The wheel shaft of an electric truck turns in two taper roller bearings set back to back. Something has to keep their inner rings apart, and so decide whether the bearings run with play or preload.

- Shaft: 35.02 mm in diameter between the bearings.
- Inner rings: 17 mm wide, with their outer ends 48 mm apart.
- The ring faces that look at each other reach from the bore to 44.8 mm in diameter. Turning cages begin at about 52 mm.
- A screw at the shaft's end clamps both rings and this part with 30 kN.
- The bearing housing varies from truck to truck, so the fitter must be able to set the preload.
- It runs in gear oil. 200 a year.

The gap is 48 - 2 x 17 = 14 mm, and its exact length sets the preload. A plain ring does this best, because its two end faces can be ground to the length that each housing asks for.

I turn it from thick C45 tube, part it off and grind it. At 14 mm it would have nothing to grind away. Each bearing may be 0.2 mm wider overall and its inner ring 0.12 mm narrower, which opens the gap to as much as 14.64 mm, and a ring that is too short overloads the bearings. So I make it 15 mm long, and the fitter grinds it down from there. The bore is 35.2, which slides over the 35.02 shaft without guiding on it. The outside is 42: inside the 44.8 of the bearing faces, and 5 mm clear of the cages all round.

That leaves a wall of 3.4 mm and an area of 412 mm². Under 30 kN the stress is 73 MPa, and the ring shortens by only 0.005 mm, so the ground length stays true once the screw is tight. It doesn't turn against anything, so it isn't hardened. In oil it needs no coating, which would only spoil the length.

CAD program (build123d, mm):

```python
"""Cone spacer."""

import math
from build123d import *

TAPER_Y = (0, 48)
XZ = Plane.XZ


def corners(points):
    """Each corner of a polygon as its point, radius, the ways to its neighbours and the angle between these."""
    for before, here, after in zip([points[-1], *points], points, [*points[1:], points[0]]):
        p = Vector(*here[:2])
        u, v = (Vector(*before[:2]) - p).normalized(), (Vector(*after[:2]) - p).normalized()
        yield p, here[2] if len(here) > 2 else 0, u, v, math.acos(max(-1, min(1, u.dot(v))))


def outline(*points):
    """A face from corners (x, y) or (x, y, radius)."""
    runs = []
    for p, r, u, v, angle in corners(points):
        reach = r / math.tan(angle / 2) if r else 0
        runs.append((p + u * reach, r and p + (u + v).normalized() * (r / math.sin(angle / 2) - r), p + v * reach))
    edges = []
    for (a, mid, b), following in zip(runs, runs[1:] + runs[:1]):
        if isinstance(mid, Vector):
            edges.append(Edge.make_three_point_arc(a, mid, b))
        if (following[0] - b).length > 1e-6:
            edges.append(Edge.make_line(b, following[0]))
    return Face(Wire(edges))


def turned(*profile, mode=Mode.ADD):
    """A body of revolution about z from corners (radius, z)."""
    revolve(XZ * outline(*profile), Axis.Z, mode=mode)


def sleeve(bore, d, a, b, edge=0):
    turned((bore / 2, a), *([(d / 2 - edge, a), (d / 2, a + edge), (d / 2, b - edge), (d / 2 - edge, b)] if edge else [(d / 2, a), (d / 2, b)]), (bore / 2, b))


CONE_W = 17
GRIND = 1  # stock on the length, which the fitter grinds down to set the preload
bore = 35.2
d = 42
width = TAPER_Y[1] - TAPER_Y[0] - 2 * CONE_W + GRIND
start = 0

with BuildPart() as part:
    sleeve(bore, d, start, start + width)

result = part.part
```
